Inside each tail fin of a small unmanned aircraft, a rib ties the fin's main frame to the post that carries the rudder's hinges. This is the lower of two such ribs. It lies fore and aft, square to the fin's plane.

Measure aft from the frame's rear face. The frame is 9 mm thick. The post's middle is 191 mm aft; the post is 4 mm thick and rises at 63° to the rib. Frame and post can both be slotted for this rib. The fin is about 62 mm thick at the frame and 26 mm at the post, with 0.6 mm skins glued to the rib's edges.

The rudder servo's lead, 3 mm thick, climbs through about 68 mm aft. If that servo stalls, the hinges put 70 N on the post. On the port fin the servo's pushrod acts only 8 mm along the post from this rib, and the upper rib is 210 mm away, so this one takes nearly all of it. Quantity: 120 a year, two per aircraft.

With up to 70 N to carry, a tenon of 10 x 3 mm sees 2.3 MPa, so strength doesn't set the thickness; 3 mm plywood is enough, and it gives the skins an edge to be glued to. The outline is the fin's inside, less a glue line.

Each end has a tenon 10 mm wide. The front one is 9 mm long and fills the frame's thickness. The rear one enters the post. The frame and post thus set the rib's place without a jig, and the load doesn't hang on a butt joint in thin plywood.

The post leans, so a square-cut 3 mm edge would foul it. The rib's shoulder therefore stops about 3 mm short of the post's middle, and follows its face in plan.

A slot 16 mm wide runs along the middle half of the rib. It lets the servo lead through with room to spare, and takes out wood that carries little. The laser cuts everything in one pass.

The model, in build123d:

```python
"""Lower fin rib, lying flat. Y runs aft, with the frame's rear face at Y 3024; X 0 is the fin's middle."""

from functools import cache
from math import atan, atan2, copysign, cos, degrees, hypot, radians, sin, tan
from build123d import *

SKIN = 0.6
SHELL = 0.9
BOND = 0.1
PLY_THIN = 3
PLY_THICK = 9
REAR_T = 4
CONTROL_CHORD = 95
CONTROL_R = 11
WEDGE = degrees(atan2(CONTROL_R - SKIN, CONTROL_CHORD))  # half the wedge's angle
CANT, FIN_GAP = 14, 0.25  # the glue line at the fin skins' ends
FIN_ROOT, FIN_TIP = ((2733, 594), (3296, 594), 31), ((3221, 957), (3500, 985), 15)  # leading edge, trailing edge, fullness
NOTCH, VENTRAL_TIP = FIN_ROOT[1], ((3350, 322), (3456, 322), 9)  # the upright ventral fin's trailing edge runs straight up to the notch
VENTRAL_RAKE = (VENTRAL_TIP[1][0] - NOTCH[0]) / (NOTCH[1] - VENTRAL_TIP[1][1])
VENTRAL_ROOT, FIN_STUB = (((y, z), (NOTCH[0] + VENTRAL_RAKE * (NOTCH[1] - z), z), full) for y, z, full in ((2882, 484, 24), (2717, 582, 31)))
FIN_CAP = [(20, 1), (13, 0.9), (7, 0.7), (2.5, 0.42), (0, 0.14)]  # how far short of the tip, and thickness as a fraction
LOOM_HOLE = 16
KEEL_END = 3015
FIN_RIB_ZS = (678, 860)
RIB_TENON = 10
RUDDER_AT = 181


def raised(points):
    """The same curve with one more control point."""
    return [points[0], *[tuple(q + (p - q) * k / len(points) for p, q in zip(a, b)) for k, (a, b) in enumerate(zip(points, points[1:]), 1)], points[-1]]


def inset(points, wall):
    """An aerofoil's control polygon, from the trailing edge over the top and back, moved in by wall."""
    if not wall:
        return points
    legs, upper, lower = [], points[1:6], points[5:10]
    while 0 < wall < 2 and len(upper) < 15:  # a thin skin keeps its thickness round the nose
        upper, lower = raised(upper), raised(lower)
    points = [points[0], *upper, *lower[1:], points[-1]]
    for (a, b), (c, d) in zip(points, points[1:]):
        length = hypot(c - a, d - b)
        u, v = (d - b) / length, (a - c) / length
        legs.append((u, v, u * a + v * b + wall))
    moved = []
    for (x, y), (a, b, e), (c, d, f) in zip(points, legs[-1:] + legs, legs):
        cross = a * d - b * c
        moved.append(((e * d - b * f) / cross, (a * f - e * c) / cross) if abs(cross) > 1e-6 else (x + c * wall, y + d * wall))
    return moved + moved[:1]


def aerofoil(points, spans=1):
    """From its control points: a straight run, two curves that meet at the nose, and a straight run back."""
    points, nose = [Vector(p) for p in points], len(points) // 2
    curves = [Edge.make_bezier(*side) for side in (points[1:nose + 1], points[nose:-1])]
    edges = [Edge.make_line(*points[:2]), *[c.trim(k / spans, (k + 1) / spans) if spans > 1 else c for c in curves for k in range(spans)], Edge.make_line(*points[-2:])]
    return Wire(edges + ([Edge.make_line(points[-1], points[0])] if points[-1] != points[0] else []))


def even_foil(chord, straight, slope, full, wall, high=1.0, skin=SKIN):
    """Control points of a symmetric section, measured forward from its trailing edge."""
    rest = chord - straight
    side = [(0, 0), (straight, straight * slope), (straight + 0.2 * rest, (straight + 0.2 * rest) * slope), (straight + 0.65 * rest, full), (chord, 0.55 * full)]
    side = [(s, skin + h * high) for s, h in side]
    return inset(side + [(chord, 0)] + [(s, -h) for s, h in side[::-1]], wall)


def lean(z):
    """How far the fin stands outboard of the boom's middle."""
    return tan(radians(CANT)) * max(z - NOTCH[1], 0)


def fin_point(y, z):
    return Vector(lean(z), y, z)


FIN_EDGE = (fin_point(*FIN_TIP[1]) - fin_point(*FIN_ROOT[1])).normalized()
FIN_NORMAL = Vector(cos(radians(CANT)), 0, -sin(radians(CANT)))
FIN_AFT = FIN_EDGE.cross(FIN_NORMAL)


def fin_section(root, tip, wall, short, high=1.0):
    """The section that lies short of the tip by so much (None: at the root)."""
    t = 0 if short is None else 1 - short / abs(tip[1][1] - root[1][1])
    nose, edge = (fin_point(*a) + (fin_point(*b) - fin_point(*a)) * t for a, b in zip(root[:2], tip[:2]))
    chord, along = (nose - edge).length, (nose - edge).normalized()
    slope = tan(radians(WEDGE)) * along.cross(FIN_EDGE).length
    full, sweep = root[2] + (tip[2] - root[2]) * t, along.cross((fin_point(*tip[0]) - fin_point(*root[0])).normalized()).length
    points = even_foil(chord - wall * (1 / sweep - 1), chord * (0.45 if root is VENTRAL_ROOT else 0.61), slope, full, wall, high, SKIN if root is FIN_ROOT else SHELL)
    skew = tan(radians(WEDGE)) * FIN_AFT.X
    return aerofoil([edge + along * s + Vector(h / (FIN_NORMAL.X + copysign(1, h) * skew), 0, 0) for s, h in points], 3)


@cache
def fin_blade(wall=0.0):
    return Solid.make_loft([fin_section(FIN_ROOT, FIN_TIP, wall, short) for short in ((FIN_TIP[1][1] - NOTCH[1] + 8, 8) if wall else (None, FIN_CAP[0][0] + FIN_GAP))], ruled=True)


def patch(x0, x1, y0, y1, radius=0):
    face = Face(Wire.make_polygon([(x0, y0), (x1, y0), (x1, y1), (x0, y1)]))
    return face.fillet_2d(radius, face.vertices()) if radius else face


def flat(shape, plane):
    """A section, or a body's cut on the plane, in that plane's own coordinates."""
    face = Face(shape) if isinstance(shape, Wire) else shape.intersect(Face.make_rect(9000, 9000, plane)).faces().sort_by(SortBy.AREA)[-1]
    face = plane.to_local_coords(face)
    return face if face.normal_at().Z > 0 else -face


HINGE_AHEAD = hypot(CONTROL_CHORD, CONTROL_R - SKIN)


def fin_hinge(along, side=1):
    """The rudder's hinge frame; its flat side, which carries the servo, looks inboard."""
    hand = lambda v: Vector(side * v.X, v.Y, v.Z)
    origin = fin_point(*FIN_ROOT[1]) + FIN_EDGE * along - FIN_AFT * HINGE_AHEAD
    return Plane(hand(origin), hand(FIN_EDGE) * -side, hand(FIN_NORMAL)).location * Rot(WEDGE, 0, 0)


FIN_UP = FIN_NORMAL.cross(Vector(0, 1, 0))


def fin_rib_plane(z):
    return Plane(fin_point(0, z), FIN_NORMAL, FIN_UP)


POST = Pos(0, -14 - REAR_T / 2, -CONTROL_R) * Plane.XZ.location  # a rear spar, seen from its hinge
POST_RISE = radians(FIN_EDGE.get_angle(Vector(0, 1, 0)))


def post_crossing(z):
    """Where the fin's rib at that height meets the middle of the rudder post."""
    return Plane(fin_hinge(RUDDER_AT) * POST).intersect(Axis(fin_point(0, z), (0, 1, 0)))


z = FIN_RIB_ZS[0]
front = KEEL_END + PLY_THICK
tenon = PLY_THICK

plane, post = fin_rib_plane(z), Plane(fin_hinge(RUDDER_AT) * POST)
back, lap = post_crossing(z).Y, (REAR_T / sin(POST_RISE) + PLY_THIN / tan(POST_RISE)) / 2 + BOND
cheek, face = (plane.to_local_coords(plane.origin + v) for v in (post.y_dir, post.z_dir))
with BuildPart() as piece:
    with BuildSketch():
        add(flat(fin_blade(SKIN + 2 * BOND), plane))
        add(patch(-60, 60, front, back), mode=Mode.INTERSECT)
        add(Pos(0, back - lap) * Rot(0, 0, -degrees(atan(face.X / face.Y))) * patch(-60, 60, 0, 20), mode=Mode.SUBTRACT)
        add(Pos(0, back) * Rot(0, 0, degrees(atan(cheek.Y / cheek.X))) * patch(-RIB_TENON / 2, RIB_TENON / 2, -10, REAR_T / 2))
        add(patch(-RIB_TENON / 2, RIB_TENON / 2, front - tenon, front + 5))
        with Locations((0, (front + back) / 2)):
            SlotOverall((back - front) / 2, LOOM_HOLE, rotation=90, mode=Mode.SUBTRACT)
    extrude(amount=PLY_THIN / 2, both=True)

result = piece.part
```
